Two fans must draw air from a refrigerator's cold space and send it down a duct on the rear wall, through the cooling coil. Design the hood that carries them and closes the path. Measure forward from the rear wall and down from the ceiling.

The duct is open at the top and 476 mm wide outside. Its front face is 49 mm forward, and its upper edge 126 mm down. The side walls are 508 mm apart. The fans are 120 mm square and 25 mm thick, 145 g each, with holes at 105 mm pitch.

Below is a shelf for bottles, so nothing may come further forward than 220 mm. Users reach in there, and fingers must be kept off the blades. It must come off for service. Cold, damp air; wiped with detergent. 1,000 a year.

If the fans stood upright in line with the duct's face, only 49 − 25 = 24 mm would remain behind them. I set them on a plate that slopes at 42 degrees from the ceiling to the duct. The lower edge of each outlet then has about 57 mm to the rear wall, and the upper edge just clears the ceiling.

A 20 mm flange lies under the ceiling and an 18 mm lip laps over the duct's front. Three screws go through each, so the hood comes off with its fans. Cheeks at both sides reach back to the rear wall and down to the duct's edge; without them, air would escape sideways past the coil.

The finger guards are cut straight into the plate: four rings of slots, 6 mm wide, crossed by spokes. That saves two bought guards.

The fans weigh little, so 0.8 mm DC01 is enough. It is laser-cut, folded and powder-coated.

CAD program (CadQuery, mm):

```python
"""Fan hood.

Placed as in the cabinet: y runs back from the cabinet's front and z up from the ground.
The rear wall is at y = Y_LINER and the ceiling at z = Z_CEILING.
"""

from math import cos, radians, sin, tan
import cadquery as cq

PANEL = 0.8
DEPTH = 527
WALL = 46
LAP = 20
Z_TOP = 1789
Y_LINER = DEPTH - WALL
Z_CEILING = Z_TOP - WALL
Y_DUCT, X_DUCT, Z_HOOD, HOOD_LIP, HOOD_SLOPE = 432, 238, 1618, 18, 42
Y_HOOD = Y_DUCT - PANEL - (Z_CEILING - PANEL - Z_HOOD) / tan(radians(HOOD_SLOPE))
X_FAN = 124
FAN_SIZE = 120
FAN_PITCH = 105
GUARD_RINGS, GUARD_SLOT = (20, 31, 42, 53), 6
CLEAR = 3.9
SIDES = (-1, 1)
LIP_SCREWS = [(x, Z_HOOD - 10) for x in (-228, 0, 228)]
HOOD_SCREWS = [(x, Y_HOOD - 11) for x in (-228, 0, 228)]
SLOPE = cq.Plane(
    origin=(0, (Y_HOOD + Y_DUCT - PANEL) / 2, (Z_HOOD + Z_CEILING - PANEL) / 2),
    xDir=(1, 0, 0),
    normal=(0, sin(radians(HOOD_SLOPE)), cos(radians(HOOD_SLOPE))),
)


def edges_at(a, b):
    """Selects the two long edges through these points of the YZ plane."""
    return cq.selectors.NearestToPointSelector((0, *a)) + cq.selectors.NearestToPointSelector((0, *b))


y, z, x = Y_DUCT - PANEL, Z_CEILING - PANEL, X_DUCT - 2 * PANEL

# bent sheet from the ceiling down the slope to the lip
inner = [(Y_HOOD, z), (y, Z_HOOD)]
outer = [
    (Y_HOOD + PANEL * tan(radians(HOOD_SLOPE / 2)), Z_CEILING),
    (Y_DUCT, Z_HOOD + PANEL * tan(radians((90 - HOOD_SLOPE) / 2))),
]
hood = (
    cq.Workplane("YZ", origin=(-x, 0, 0))
    .polyline([
        (Y_HOOD - LAP, z), *inner, (y, Z_HOOD - HOOD_LIP),
        (Y_DUCT, Z_HOOD - HOOD_LIP), *outer[::-1], (Y_HOOD - LAP, Z_CEILING),
    ])
    .close()
    .extrude(2 * x)
)
hood = hood.edges(edges_at(*inner)).fillet(PANEL)
hood = hood.edges(edges_at(*outer)).fillet(2 * PANEL)

# side flanges of the slope
inside = (
    cq.Workplane("XY", origin=(0, 0, PANEL))
    .box(2 * (X_DUCT - PANEL), 180, 4, centered=(True, True, False))
    .edges("|Y and <Z")
    .fillet(PANEL)
)
flanges = (
    cq.Workplane("XY")
    .box(2 * X_DUCT, 170, 4, centered=(True, True, False))
    .edges("|Y and <Z")
    .fillet(2 * PANEL)
    .cut(inside)
)
hood = hood.union(flanges.val().moved(cq.Location(SLOPE)))

low, high = [(y + 4 / sin(radians(HOOD_SLOPE)) - (h - Z_HOOD) / tan(radians(HOOD_SLOPE)), h) for h in (Z_HOOD - 0.5, Z_CEILING - 0.5)]
cheek = [low, (Y_LINER - 0.5, low[1]), (Y_LINER - 0.5, high[1]), high]  # from the duct's top to the ceiling
for s in SIDES:
    hood = hood.union(
        cq.Workplane("YZ", origin=(s * X_DUCT, 0, 0)).polyline(cheek).close().extrude(-s * PANEL)
    )

# fan guards
guard = cq.Sketch()
for r in GUARD_RINGS[::-1]:
    guard = guard.circle(r + GUARD_SLOT / 2).circle(r - GUARD_SLOT / 2, mode="s")
for a in (45, 135):
    guard = guard.rect(FAN_SIZE, 4, angle=a, mode="s")
guard = guard.rarray(FAN_PITCH, FAN_PITCH, 2, 2).circle(2.25).reset()
for s in SIDES:
    hood = hood.cut(
        cq.Workplane(SLOPE).placeSketch(guard.moved(cq.Location((s * X_FAN, 0, 0)))).extrude(PANEL)
    )

# screw holes
hood = hood.cut(
    cq.Workplane("XY", origin=(0, 0, Z_CEILING - 5)).pushPoints(HOOD_SCREWS).circle(CLEAR / 2).extrude(10)
)
hood = hood.cut(
    cq.Workplane("XZ", origin=(0, Y_DUCT + 2, 0)).pushPoints(LIP_SCREWS).circle(CLEAR / 2).extrude(4)
)

result = hood
```
